- First reduction of a small gearbox, free to turn on a fixed 2 mm steel pin.
- Depths are from the case boss (4.4 across) on which it bears.
- Driven by an acetal pinion: 10 teeth, module 0.5, shift +0.4, 13.25 mm away, at depth 0 to 4.8. Ratio wanted: 4.3.
- Drives an acetal wheel: 44 teeth, module 0.5, shift −0.4, 13.5 mm away, at depth 2.7 to 4.5.
- The next gear on the pin starts at depth 5.3.
- On the driven wheel's axis a 4 mm bush reaches to depth 2.6.
- Motor: 5,200 rpm on the level, 1.7 mN m stalled.
- Room air, dry to humid; greased. 20,000 a year.

A ratio of 4.3 from 10 teeth gives a 43-tooth wheel. The 13.5 mm centres with a 44-tooth wheel give a 10-tooth pinion. Both are moulded as one piece.

Its two neighbours are acetal, so this one is nylon: unlike plastics wear each other less. PA6 swells as it takes up moisture, so the large wheel is shifted by −0.55 where −0.4 would match the pinion. That keeps backlash in humid air.

The wheel is 1.8 mm wide and the pinion 3.3, together 5.1 in a room of 5.3. The wheel's tip radius of 11 passes the bush beside it by 0.5.

At a stall the small pinion carries 1.7 × 4.3 / 2.5 = 2.9 N. Over the 1.8 mm in mesh, with a cautious form factor of 0.23, that bends its teeth with 2.9 / (1.8 × 0.5 × 0.23) = 14 MPa, low for nylon. It is shifted by +0.4, which thickens its roots. The bore is 2.08, free on the pin at 1,210 rpm.

CAD program (CadQuery, mm):

```python
"""Compound gear. The wheel's face on z = 0 bears on the case boss, and depth from there runs toward -z."""

from math import acos, cos, degrees, pi, radians, sin, tan
import cadquery as cq

LEAD_IN = 0.3
MODULE = 0.5
PRESSURE = 20
SHIFT = 0.4
BACKLASH = 0.08
ROOT_ROUND = 0.25
COMPOUND_TEETH = (43, 10)
COMPOUND_FACES = (1.8, 3.3)
SWELL_SHIFT = 0.15  # more on the nylon wheel at the motor, which swells to its size in room air
GEAR_BORE = 2.08


def polar(r, angle):
    return r * cos(radians(angle)), r * sin(radians(angle))


SIDES = (-1, 1)


def bore(d, z0, z1):
    """The room of a round hole from z0 up to z1, with a lead-in at its low end."""
    r = d / 2
    return (
        cq.Workplane("XZ")
        .polyline([(0, z0), (r + LEAD_IN, z0), (r, z0 + LEAD_IN), (r, z1), (0, z1)])
        .close()
        .revolve(360, (0, 0, 0), (0, 1, 0))
    )


def gear_outline(teeth, shift, z=0):
    """Involute teeth with round roots, each flank an arc through three of its points; a tooth points along +x."""
    pitch = MODULE * teeth / 2
    base, tip, root = pitch * cos(radians(PRESSURE)), pitch + MODULE * (1 + shift), pitch - MODULE * (1.25 - shift)
    thinning = BACKLASH if shift < 0 else 0

    def involute(angle):
        return tan(angle) - angle

    def half_width(r):
        thick = MODULE * (pi / 2 + 2 * shift * tan(radians(PRESSURE))) - thinning
        return degrees(thick / (2 * pitch) + involute(radians(PRESSURE)) - involute(acos(min(base / r, 1))))

    start = max(base, root + ROOT_ROUND)
    radii = (start, (start + tip) / 2, tip)
    outline = cq.Workplane("XY", origin=(0, 0, z)).moveTo(*polar(start, -half_width(start)))
    for k in range(teeth):
        a, following = 360 * k / teeth, 360 * (k + 1) / teeth
        rise, fall = ([polar(r, a + side * half_width(r)) for r in radii] for side in SIDES)
        outline = (
            outline.threePointArc(rise[1], rise[2])
            .threePointArc(polar(tip, a), fall[2])
            .threePointArc(fall[1], fall[0])
            .threePointArc(polar(root, (a + following) / 2), polar(start, following - half_width(start)))
        )
    return outline.close()


def compound(teeth, faces, wheel_shift=-SHIFT):
    """A wheel under z = 0 with its pinion below it."""
    wheel = gear_outline(teeth[0], wheel_shift).extrude(-faces[0])
    pinion = gear_outline(teeth[1], SHIFT, -faces[0]).extrude(-faces[1])
    return wheel.union(pinion)


def make_compound_gear():
    gear = compound(COMPOUND_TEETH, COMPOUND_FACES, wheel_shift=-SHIFT - SWELL_SHIFT)
    return gear.cut(bore(GEAR_BORE, -sum(COMPOUND_FACES), 0))


result = make_compound_gear()
```
